This arm carries one motor of a folding toy quadcopter. The same piece should serve left and right. Millimetres from the pivot: x along the arm, z from the joint with its cover, which closes it from above.

- Hinge tube 5.7 at its foot, narrowing 0.5° a side; hinge floor z −3.9; ground z −10.6.
- The beam, 7.0 wide, swings 43° between two stops. It takes 4 N sideways at the motor.
- Motor 7.0 × 16, axis x 35.7, lower end z −4.6. Two 0.7 leads leave its bottom and return hidden to the hinge.
- A sprung nose, radius 0.6, bears on the barrel below z 0, at 127.5° from the arm when open and 84.5° when folded, on either hand. Its centre lies 4.55 from the pivot at both, at most 4.85 between. It must press the arm to the nearer stop.
- The cover's lug, 2.7 wide, z 0 to 1.6, tip x 41.1, must be held down. Four tabs of the cover, 1.0 thick, reach 1.0 down into the beam, two at x 12 and two at x 24; the outer two must keep the lug from sliding out toward the pivot.
- No side cores. 800,000 a year.

Serving both hands is worth a mould at 800,000 a year, so the barrel carries two cams, one the mirror image of the other. Each has a level 4.25 mm from the pivot, which ends 8° from either stop, and a 36° ramp from each end toward the stop, so the nose rests on a steep slope at either stop. A gentle ramp of 7° at the folded stop would give the nose's push a lever of only 4.55 × sin 7° = 0.55 mm about the pivot. Friction of 0.3, low for ABS on ABS, would work against it with 0.3 × 3.9 = 1.2 mm, so the nose would hold the folded arm but not press it to its stop. At 36° the lever is 4.55 × sin 36° = 2.7 mm.

Friction acts on the ramp, 4.55 × cos 36° − 0.6 = 3.1 mm from the pivot, and on the hinge tube, at 2.85 mm. Dry ABS on ABS can reach 0.5, and 0.5 × (3.1 + 2.85) = 3.0 mm would beat even the steep ramps. So tube and cams get a smear of silicone grease when the arm is fitted. With friction at 0.2 that leaves 0.2 × (3.1 + 2.85) = 1.2 mm, and the nose presses the arm home at both stops. It does so over the last 5° or so; on the level it presses the arm to neither stop, and the hand moves it on. A single peak halfway would not help: 0.3 mm of rise over 21.5° makes a slope of only 10°, too gentle to press the arm home at either end.

The piece is injection moulded in ABS. The beam is a channel 7.0 mm wide and 3.85 mm deep with 1.0 mm walls. At the stop 4 N bends it with about 120 N mm, which gives some 6 MPa.

The motor stands on three ribs in a cup, and four crush ribs set to 6.8 mm grip its can in spite of the bore's tolerance. Below it 3.7 mm stays free for the leads, which rise through a small box into the channel.

A stirrup outside the cup snaps over the cover's lug. Its opening runs right through, so the mould's halves meet there and no side core is needed.

CAD program (CadQuery, mm):

```python
"""Arm."""

import math
import cadquery as cq

WALL = 1.0
DRAFT = 1.0
FINE_DRAFT = 0.6  # bores, ribs and hooks
SHUT_DRAFT = 3.0  # where steel shuts on steel
PLAY = 0.2  # on the diameter of a moulded journal
LEAD_IN, INSIDE_ROUND = 0.3, 0.4
LATCH_PLAY = 0.15  # behind a barb
GAP = 0.1  # between mouldings that only lie against each other
SEAM_LOW = 14.7
ARM_L, OPEN, FOLD = 35.7, 37.5, 43  # pivot to rotor; angle from the flank when open; travel
LEDGE_Z = 6.7
JOURNAL_D = 5.7
END_PLAY = 0.1
BARREL_R = 3.9
LOBE_R, LOBE_END, LOBE_RAMP = 4.25, 8, 36  # the level's radius, and how many degrees from each stop it ends; slope of both ramps
BUMP_R = 0.6
BUMP_SEAT = 4.55
ARM_Z = 10.6
BARREL_DOWN, BARREL_UP = ARM_Z - LEDGE_Z - END_PLAY / 2, SEAM_LOW - ARM_Z - END_PLAY / 2
BEAM_W = 7.0
BEAM_DOWN = BARREL_DOWN
BEAM_CHAMFER = 0.6
POD_R, POD_DOWN, POD_FOOT_R, POD_CHAMFER = 4.8, 9.3, 3.05, 1.8
DUCT_W, DUCT_L, DUCT_DOWN = 4.0, 7.0, 8.5
STIRRUP_X, STIRRUP_W, STIRRUP_TOP = (5.0, 6.2), 5.4, 3.1  # x: the legs' inner and outer face at the seam
STIRRUP_ROOT, STIRRUP_FOOT, CUP_FLAT = -2.7, -4.1, 4.4
LUG_W = 2.7
LUG_H = 1.6
TAB_XS = (12, 24)  # tabs that locate the cover on the arm
MOTOR_D, MOTOR_L, MOTOR_TOP = 7.0, 16.0, 11.4
CRUSH, CRUSH_D = 0.1, 0.8  # how far the cup's ribs stand into the can, and their size


def tan(degrees):
    return math.tan(math.radians(degrees))


def turned(point, degrees):
    (x, y), a = point, math.radians(degrees)
    return x * math.cos(a) - y * math.sin(a), x * math.sin(a) + y * math.cos(a)


def slab(x, y, z, draft=0):
    """A block between pairs of coordinates; with draft it narrows from the first z to the second."""
    (x0, x1), (y0, y1), (z0, z1) = sorted(x), sorted(y), z
    plane = cq.Plane(
        origin=((x0 + x1) / 2, (y0 + y1) / 2, z0),
        xDir=(1, 0, 0),
        normal=(0, 0, math.copysign(1, z1 - z0)),
    )
    return cq.Workplane(plane).rect(x1 - x0, y1 - y0).extrude(abs(z1 - z0), taper=draft)


def revolved(points):
    """A profile in x and z, turned about the z axis."""
    return cq.Workplane("XZ").polyline(points).close().revolve(360, (0, 0, 0), (0, 1, 0))


def pin(d, z0, z1, at=(0, 0), draft=FINE_DRAFT):
    """A boss or cored hole, d across at z0."""
    tip = d / 2 - abs(z1 - z0) * tan(draft)
    return revolved([(0, z0), (d / 2, z0), (tip, z1), (0, z1)]).translate((*at, 0))


def lead_in(d, z, way, at=(0, 0)):
    """The chamfer at the mouth of a hole that runs up (way 1) or down (way -1) from z."""
    return pin(d + 2 * LEAD_IN, z, z + way * (LEAD_IN + GAP), at, 45)


def about(middle, width):
    return middle - width / 2, middle + width / 2


def beam(depth, wall=0.0):
    """Half of the beam, up or down from the seam; with a wall, the channel in it."""
    way, half = math.copysign(1, depth), BEAM_W / 2 - wall
    deep, corner = abs(depth) - wall, BEAM_CHAMFER - 0.35 * wall
    side = half - (deep - corner) * tan(DRAFT)
    points = [(half, 0), (side, way * (deep - corner)), (side - corner, way * deep)]
    points += [(-y, z) for y, z in reversed(points)]
    return cq.Workplane("YZ").polyline(points).close().extrude(ARM_L)


def cup_form(wall=0.0):
    """The lower half of the pod; with a wall, its bore, whose taper grips the motor."""
    bottom, knee = wall - POD_DOWN, POD_CHAMFER - POD_DOWN + 0.45 * wall
    r, draft = (MOTOR_D / 2, FINE_DRAFT) if wall else (POD_R, DRAFT)
    cup = revolved([(0, 0), (0, bottom), (POD_FOOT_R - 0.7 * wall, bottom), (r + knee * tan(draft), knee), (r, 0)])
    return cup.translate((ARM_L, 0, 0))


def duct(wall=0.0):
    """The box under the beam through which the leads rise."""
    return slab((ARM_L - DUCT_L + wall, ARM_L - 2), about(0, DUCT_W - 2 * wall), (-BEAM_DOWN + 2 * wall + 0.3, wall - DUCT_DOWN), DRAFT)


def barrel_bore():
    """Through arm and cover, with the journal's taper. The barrel is shut all round, so that no lead can get into it."""
    d = JOURNAL_D + PLAY
    return pin(d, -BARREL_DOWN, BARREL_UP, draft=0.5).union(lead_in(d, -BARREL_DOWN, 1))


def detent_lobe():
    """A level with a steep ramp toward each stop; at either stop the bump lies on a ramp and presses the arm home."""
    ramps = []
    for way, fold in ((1, 0), (-1, FOLD)):
        dx, dy = turned((BUMP_R, 0), way * LOBE_RAMP)
        ramps.append(turned((BUMP_SEAT - dx, -dy), -fold))
    opened, folded = ramps
    first, middle, last = (turned((LOBE_R, 0), -fold) for fold in (LOBE_END, FOLD / 2, FOLD - LOBE_END))
    sections = []
    for z, size in ((0, 1), (-BARREL_DOWN, 1 - BARREL_DOWN * tan(FINE_DRAFT) / BARREL_R)):
        a, b, c, d, e = ((x * size, y * size) for x, y in (last, folded, opened, first, middle))
        section = (
            cq.Workplane("XY", origin=(0, 0, z))
            .moveTo(*a)
            .lineTo(*b)
            .lineTo(0, 0)
            .lineTo(*c)
            .lineTo(*d)
            .threePointArc(e, a)
            .close()
        )
        sections.append(section.val())
    lobe = cq.Workplane(obj=cq.Solid.makeLoft(sections, True))
    return lobe.rotate((0, 0, 0), (0, 0, 1), 90 + OPEN)


def crush_rib():
    """Shaved by the can as it goes in, so that the grip outlasts the bore's tolerance."""
    rib = revolved([(0, -1), (CRUSH_D / 2, -2), (CRUSH_D / 2, POD_CHAMFER - POD_DOWN), (0, POD_CHAMFER - POD_DOWN)])
    return rib.translate((MOTOR_D / 2 - CRUSH + CRUSH_D / 2, 0, 0))


def stirrup_face(z):
    """The inner face of the stirrup leans out: the mould's halves shut on each other there."""
    return ARM_L + STIRRUP_X[0] + z * tan(SHUT_DRAFT)


def stirrup_gap():
    """The steel behind both legs. It leaves a flat on the cup and a round at their root."""
    top = STIRRUP_TOP + 1
    flat, leg = ARM_L + CUP_FLAT, stirrup_face(top)
    y0, y1 = about(0, STIRRUP_W + 1)
    z = (top, STIRRUP_ROOT)
    # The side at the cup has the fine draft, the other three the steeper one that steel needs to shut on steel
    steel = slab((flat - 5, leg), (y0, y1), z, SHUT_DRAFT).intersect(
        slab((flat, leg + 5), (y0 - 1, y1 + 1), z, FINE_DRAFT)
    )
    return steel.edges("<Z").edges(">X").fillet(INSIDE_ROUND)


def stirrup_opening():
    return slab((ARM_L, ARM_L + STIRRUP_X[1] + 1), about(0, LUG_W + 0.5), (STIRRUP_FOOT - 0.5, LUG_H + LATCH_PLAY), DRAFT)


x0, x1, root, knee = ARM_L + STIRRUP_X[0], ARM_L + STIRRUP_X[1], ARM_L + CUP_FLAT - 0.5, STIRRUP_ROOT - 0.5
stirrup = (
    cq.Workplane("XZ")
    .polyline([
        (root, STIRRUP_FOOT),
        (x0, STIRRUP_FOOT + 0.3),
        (x1 - 0.25, knee),
        (x1, 0),
        (x1, STIRRUP_TOP),
        (x0 + 0.55, STIRRUP_TOP),
        (x0, STIRRUP_TOP - 0.8),
        (x0, 0),
        (root, 0),
    ])
    .close()
    .extrude(STIRRUP_W / 2, both=True)
    .intersect(
        slab((ARM_L, x1), about(0, STIRRUP_W), (0, STIRRUP_TOP), FINE_DRAFT)
        .union(slab((ARM_L, x1), about(0, STIRRUP_W), (0, STIRRUP_FOOT), FINE_DRAFT))
    )
    .cut(stirrup_opening())
)

channel = (
    beam(-BEAM_DOWN, WALL)
    .cut(pin(2 * BARREL_R, 0, -BEAM_DOWN, draft=-FINE_DRAFT))
    .cut(pin(2 * POD_R - 0.2, 0, -BEAM_DOWN, (ARM_L, 0), 0))
)
arm = (
    beam(-BEAM_DOWN)
    .union(cup_form())
    .union(duct())
    .union(stirrup)
    .union(pin(2 * BARREL_R, 0, -BARREL_DOWN))
    .cut(stirrup_gap())
    .union(detent_lobe())
    .union(detent_lobe().mirror("XZ"))  # one for each hand of the arm
    .cut(channel)
    .cut(cup_form(WALL))
    .cut(lead_in(MOTOR_D, 0, -1, (ARM_L, 0)))
    .cut(duct(WALL))
    .cut(barrel_bore())
    .cut(slab((ARM_L - DUCT_L + WALL, ARM_L), about(0, DUCT_W - 2 * WALL), (0, -BEAM_DOWN + WALL)))
)

# Ribs that the cover's tapered outer tabs bear on, so that its lug stays in the stirrup
stop = TAB_XS[-1] - WALL / 2
for side in (-1, 1):
    arm = arm.union(slab((stop - WALL, stop), (side * (BEAM_W / 2 - 2 * WALL), side * (BEAM_W / 2 - WALL / 2)), (WALL / 2 - BEAM_DOWN, 0), FINE_DRAFT))

# Three ribs that the motor is pressed down on
rib = slab((MOTOR_D / 2 - 0.9, MOTOR_D / 2 + 0.2), about(0, WALL), (WALL + GAP - POD_DOWN, MOTOR_TOP - MOTOR_L), FINE_DRAFT)
for angle in (-90, 0, 90):
    arm = arm.union(rib.rotate((0, 0, 0), (0, 0, 1), angle).translate((ARM_L, 0, 0)))
for angle in (45, 135, 225, 315):
    arm = arm.union(crush_rib().rotate((0, 0, 0), (0, 0, 1), angle).translate((ARM_L, 0, 0)))

result = arm
```
